- Closes the gap between a stone saw's hood and the slab, where the blade throws water and slurry.
- Datum: the blade's centre. The blade is 356 across, and its rim just reaches the slab's underside.
- Slabs are 20 to 30 thick, and the flap must close on either.
- The hood's lower edge is 40 below the centre. Its narrow side is 94 wide between the face plates; one flap hangs there and one on the face beside it.
- M5 screws pass through the hood 28 below the centre, 56 apart, under a 90 x 24 steel strip.
- It drags over stone edges and must give way without marking them.
- Shops replace it themselves.
- 120 a year, two per saw.

Something that drags on polished stone has to bend, so the flap is 5 mm rubber sheet. It is a wearing part with a plain outline, cut by laser without a tool.

Its top lies 16 below the blade's centre, level with the clamping strip, and it is 158 long. The lower end is therefore 174 down, 4 short of the rim. On a 30 slab, whose top is 148 below the centre, 26 of rubber folds over the stone; on a 20 slab it is 16. Both close the gap.

The 90 width matches the strip and fits the hood's 94 side, and the same piece serves on the face. Two 5.5 holes take the screws, and the strip spreads their grip so that the rubber does not tear out. Corners have a 4 radius.

The part in build123d (millimetres):

```python
"""Splash flap. y runs up from the level of the blade's centre, x from the flap's own middle; z = 0 lies against the hood."""

import math
from build123d import *

GUARD_DROP = 40
CLEAR = {3: 3.4, 4: 4.5, 5: 5.5, 6: 6.6, 8: 9, 10: 11, 12: 13.5, 16: 17.5, 20: 22, 24: 26}
ORIGIN = (0, 0)


def oblong(u0, u1, v0, v1, r=0):
    return [(u, v, r) for u, v in ((u0 + r, v0 + r), (u1 - r, v0 + r), (u1 - r, v1 - r), (u0 + r, v1 - r))]


def disc(d, at=ORIGIN):
    return [(*at, d / 2)]


def rim(circles, grow=0):
    """A closed line that runs anticlockwise round circles (u, v, r) like a belt. r is negative in a hollow and 0 at a sharp corner."""
    circles = [(Vector(c[0], c[1]), (c[2] if len(c) > 2 else 0) + grow) for c in circles]
    if len(circles) == 1:
        return Wire.make_circle(circles[0][1], Plane(circles[0][0]))
    spans = []
    for (a, ra), (b, rb) in zip(circles, circles[1:] + circles[:1]):
        out = math.atan2((b - a).Y, (b - a).X) - math.acos((ra - rb) / (b - a).length)
        normal = Vector(math.cos(out), math.sin(out))
        spans.append((a + normal * ra, b + normal * rb, Vector(-normal.Y, normal.X)))
    edges = []
    for (start, end, heading), following in zip(spans, spans[1:] + spans[:1]):
        edges.append(Edge.make_line(start, end))
        if (following[0] - end).length > 1e-6:
            edges.append(Edge.make_tangent_arc(end, heading, following[0]))
    return Wire(edges)


def shape(circles, *holes):
    """A flat face inside one rim, less the holes."""
    return Face(rim(circles), [rim(h) for h in holes])


FEATURES = []


def note(kind, **sizes):
    FEATURES.append(dict(kind=kind, **sizes))


def plate(face, t):
    """A flat blank, t thick from z = 0."""
    note("sheet", face=face, t=t, bends=[])
    return face


def flat_piece(face, t):
    with BuildPart() as part:
        extrude(plate(face, t), t, dir=(0, 0, 1))
    return part.part


def holes(points, d):
    return [disc(d, p) for p in points]


FLAP, FLAP_T, STRIP = (90, 158), 5, (90, 24, 3)
FLAP_SCREWS = [(s * 28, 12 - GUARD_DROP) for s in (1, -1)]

top = STRIP[1] - GUARD_DROP

result = flat_piece(shape(oblong(-FLAP[0] / 2, FLAP[0] / 2, top - FLAP[1], top, 4), *holes(FLAP_SCREWS, CLEAR[5])), FLAP_T)
```
